- Closes the cell bay in a toy robot's back. A parent opens it with a screwdriver; a child can't.
- Datum: floor under the toy's centre; x to its left, y to its back, z up, mm.
- Seat: flat at y = 38, 58.2 wide. The bay's opening is about 55 wide, z = 16 to 61. Below z = 13.1 a lip rises to y = 40.3; under it are two slots at x = ±14, 9.4 wide, down to z = 11.5, y up to 39.2.
- Pocket at x = -10.5, z = 65.3: 8.4 wide, top at z = 69.2, floor at y = 36.4. An M2.5 insert lies behind it, from y = 33.2.
- Screw: M2.5 x 8, head 5 x 2.1, waisted. A tapped washer, 5 x 0.8, must keep it in the door.
- Three cells, 14.3 thick, 23 g each, lie across at y = 30.55, z = 23.5, 38.5 and 53.5. They strike the door in a drop.
- 100,000 a year.

One screw is enough if the other edge hooks in. Two tabs, 9 mm wide and 1.1 mm thick, slip 1.4 mm under the lip; the door then swings shut. It is an ABS plate of 57.6 x 49.1 mm, which covers the bay's opening and ends level with the lip.

The plate is 2.3 mm thick, so that the 2.1 mm screw head sinks level with the surface. That leaves almost nothing under the head. At the screw an ear of 8 x 7.4 mm therefore reaches 1.6 mm further in, down to the pocket's floor. Its 3.9 mm hold the head, 1 mm of plastic and the 0.8 mm washer, pressed in from inside. The screw's waist turns freely in the washer, but its threaded tip can't be pulled back through.

Two ribs, 40 mm long and 2.5 mm deep, stand between the cells. They stiffen the plate only across its width. Only the tabs and the screw hold it against the cells, and between them, from bottom to top, the plain 2.3 mm takes the bending; a drop test must show that this is enough.

The model, in build123d:

```python
"""Battery door."""

import math
from build123d import *

DRAFT = 1
RIB_DRAFT = 0.5
PRESS = 0.025
CELL_PITCH = 15
BAY_Z = 38.5
PACK_W = 58.8
PACK_Y = 38
DOOR_T, DOOR_Z0, DOOR_Z1, DOOR_TAB_X, DOOR_TAB_W, DOOR_TAB_L = 2.3, 13.3, 62.4, 14, 9, 1.6
DOOR_SCREW_X, DOOR_SCREW_Z = -10.5, 65.3
DOOR_SCREW = (2.5, 8, 5, 2.1)
DOOR_EAR = (8, 7.4)
DOOR_EAR_SUNK = 1.6
KEEPER = (5, 0.8)
DOOR_EAR_Y = PACK_Y - DOOR_EAR_SUNK
CUT = Mode.SUBTRACT


def across(y):
    """A sketch plane with x and z as its axes; a positive extrusion runs toward the face."""
    return Plane.XZ.offset(-y)


def slope(length, angle=DRAFT):
    return abs(length) * math.tan(math.radians(angle))


def outline(points, radius=0, grow=0):
    """A polygon with rounded corners, grown all round; radius is one number, or one for each corner."""
    corners, radii = [Vector(p) for p in points], radius if isinstance(radius, list) else [radius] * len(points)
    if sum(a.cross(b).Z for a, b in zip(corners, corners[1:] + corners[:1])) < 0:
        corners, radii = corners[::-1], radii[::-1]
    bends = []
    for k, (corner, r) in enumerate(zip(corners, radii)):
        a, b = (corner - corners[k - 1]).normalized(), (corners[(k + 1) % len(corners)] - corner).normalized()
        turn, out = math.atan2(a.cross(b).Z, a.dot(b)), Vector((a + b).Y, -(a + b).X).normalized()
        corner += out * (grow / math.cos(turn / 2))
        r = max(r + math.copysign(1, turn) * grow, 0.2) if r else 0
        reach = r * math.tan(abs(turn) / 2)
        bends.append((corner - a * reach, corner - out * (math.copysign(r, turn) * (1 / math.cos(turn / 2) - 1)), corner + b * reach) if r else (corner,))
    edges = []
    for k, bend in enumerate(bends):
        edges += [Edge.make_line(bends[k - 1][-1], bend[0]), *([Edge.make_three_point_arc(*bend)] if len(bend) > 1 else [])]
    return Face(Wire(edges))


def tapered(plane, points, length, radius=0, grow=0, draft=DRAFT):
    """An outline drawn out of its plane; it shrinks by the draft as it goes."""
    ends = [plane * outline(points, radius, grow), plane.offset(length) * outline(points, radius, grow - slope(length, draft))]
    return Solid.make_loft([end.outer_wire() for end in ends], ruled=True)


def oblong(u0, u1, v0, v1):
    return [(u0, v0), (u1, v0), (u1, v1), (u0, v1)]


def posts(plane, places, d, length, draft=RIB_DRAFT):
    """Round bosses or holes, d across in the plane; a negative draft widens them as they go."""
    way, far = plane.z_dir * math.copysign(1, length), d / 2 - slope(length, draft)
    starts = [Plane(plane.from_local_coords(p), x_dir=plane.x_dir, z_dir=way) for p in places]
    return [Solid.make_cone(d / 2, far, abs(length), s) if draft else Solid.make_cylinder(d / 2, abs(length), s) for s in starts]


def through(face, y0, y1):
    """A sketched face drawn out between two depths."""
    return Solid.extrude(across(y0) * face, (0, y1 - y0, 0))


def door_ear(grow=0, longer=0):
    """The door's sunk ear, which its screw draws down."""
    half, rise = DOOR_EAR[0] / 2, DOOR_EAR[1] / 2
    return outline(oblong(DOOR_SCREW_X - half, DOOR_SCREW_X + half, DOOR_SCREW_Z - rise - longer, DOOR_SCREW_Z + rise), [0.6, 0.6, 3.5, 3.5], grow)


half, screw, (d, _, head, height) = PACK_W / 2 - 0.6, [(DOOR_SCREW_X, DOOR_SCREW_Z)], DOOR_SCREW
with BuildPart() as door:
    add(through(outline(oblong(-half, half, DOOR_Z0, DOOR_Z1), [1.5, 1.5, 2, 2]), PACK_Y, PACK_Y + DOOR_T))
    chamfer(door.faces().sort_by(Axis.Y)[-1].edges(), 0.5)
    add([tapered(across(PACK_Y), oblong(x - DOOR_TAB_W / 2, x + DOOR_TAB_W / 2, DOOR_Z0 - DOOR_TAB_L, DOOR_Z0 + 2), 0.05 - DOOR_T / 2, 0.6, draft=0) for x in (-DOOR_TAB_X, DOOR_TAB_X)])
    add([tapered(across(PACK_Y), oblong(-20, 20, z - 0.6, z + 0.6), 2.5, 0.4) for z in (BAY_Z - CELL_PITCH / 2, BAY_Z + CELL_PITCH / 2)])  # ribs between the cells
    add([through(door_ear(), DOOR_EAR_Y, PACK_Y), through(door_ear(), PACK_Y, PACK_Y + DOOR_T)])
    add(posts(across(DOOR_EAR_Y), screw, d + 0.2, -DOOR_T, 0) + posts(across(PACK_Y + DOOR_T), screw, head + 0.3, height, 0), mode=CUT)
    add(posts(across(DOOR_EAR_Y), screw, KEEPER[0] - 2 * PRESS, -KEEPER[1], 0), mode=CUT)

result = door.part
```
